- Hinge pin at the root of a robot thumb, visible from outside.
- Bracket: two aluminium cheeks, each 1.5 mm thick, with inner faces 4.5 mm either side of the middle plane. Their holes are 2.985 mm, and the pin must not turn in them.
- Thumb: two bronze bushes with 3.03 mm bores, each 1.8 mm long, with outer ends 4.3 mm from the middle plane. Between them a toothed wheel, 4.86 mm wide and fixed to the bracket, sits on the pin with a 3.03 mm bore.
- On the outside of each cheek a link's eye of 1.9 mm radius turns about a point 4.43 mm from the pin's axis.
- Access for fitting is from one side only.
- Load: up to 450 N from the two bushes together and 700 N from the wheel. The thumb turns 55 degrees.
- Dry rooms, grease at assembly, 300 a year.

Each bush pushes with 225 N at 3.4 mm from the middle, each half of the wheel with 350 N at 1.2 mm, and the cheeks hold the pin at 5.25 mm. If all act one way, the bending stress is (225 × 1.85 + 350 × 4.05) / 2.65 mm³ = about 690 MPa. Soft stainless would yield and wear in the bushes, so the pin is 420 stainless, turned and then hardened.

The shank is 3 mm in diameter. That is 0.015 mm tight in both cheeks, so the pin stays still there, and it leaves 0.03 mm of play in the bushes. It is 12 mm long and ends flush with the far cheek, so the link on that side passes freely. A 0.3 mm chamfer leads it through the holes.

The head lets the pin be pressed in from one side and stops it against the cheek. Its diameter is limited by the link's eye: 4.43 − 1.9 − 2.2 = 0.33 mm of clearance with a 4.4 mm head. It stands 3.2 mm high, with a chamfered edge.

The part in build123d (millimetres):

```python
"""Thumb base pin."""

import math
from build123d import *

LEAD_IN = 0.3
MAIN_PIN = 3
BRACKET_W = 12
BASE_PIN_HEAD = (4.4, 3.2)


def contour(plane, circles):
    """A face inside a belt that runs anticlockwise round circles (u, v, r); r < 0 is a hollow, no r a sharp corner."""
    circles = [(Vector(c[0], c[1]), c[2] if len(c) > 2 else 0) for c in circles]
    runs = []
    for (a, ra), (b, rb) in zip(circles, circles[1:] + circles[:1]):
        way = (b - a).normalized().rotate(Axis.Z, -math.degrees(math.asin((rb - ra) / (b - a).length)))
        out = Vector(way.Y, -way.X)
        runs.append((a + out * ra, b + out * rb, way))
    with BuildSketch(plane) as sketch:
        with BuildLine():
            for (start, end, way), (following, _, _) in zip(runs, runs[1:] + runs[:1]):
                Line(start, end)
                if (following - end).length > 1e-6:
                    TangentArc(end, following, tangent=way)
        make_face()
    return sketch.sketch


def outline(plane, corners):
    """A face inside corners (u, v), each rounded if it has a radius as its third number."""
    points = [Vector(c[0], c[1]) for c in corners]
    if sum(p.cross(q).Z for p, q in zip(points, points[1:] + points[:1])) < 0:
        return outline(plane, corners[::-1])
    circles = []
    for k, corner in enumerate(corners):
        radius = corner[2] if len(corner) > 2 else 0
        back, on = (points[k - 1] - points[k]).normalized(), (points[(k + 1) % len(points)] - points[k]).normalized()
        centre = points[k] + (back + on) * (radius / abs(back.cross(on).Z)) if radius else points[k]
        circles.append((centre.X, centre.Y, math.copysign(radius, on.cross(back).Z)))
    return contour(plane, circles)


def front(y=0):
    """The plane across y, with u = x and v = z; it faces -y."""
    return Plane.XZ.offset(-y)


def pin_profile(head, length, diameter):
    """Half section of a headed pin; the head stands on z = 0 and the shank points to -z."""
    r, high, shank = head[0] / 2, head[1], diameter / 2
    return [(0, high), (r - LEAD_IN, high), (r, high - LEAD_IN), (r, 0), (shank, 0), (shank, LEAD_IN - length), (shank - LEAD_IN, -length), (0, -length)]


BASE_PIN_PROFILE = pin_profile(BASE_PIN_HEAD, BRACKET_W, MAIN_PIN)

with BuildPart() as pin:
    revolve(outline(front(), BASE_PIN_PROFILE), Axis.Z)

result = pin.part
```
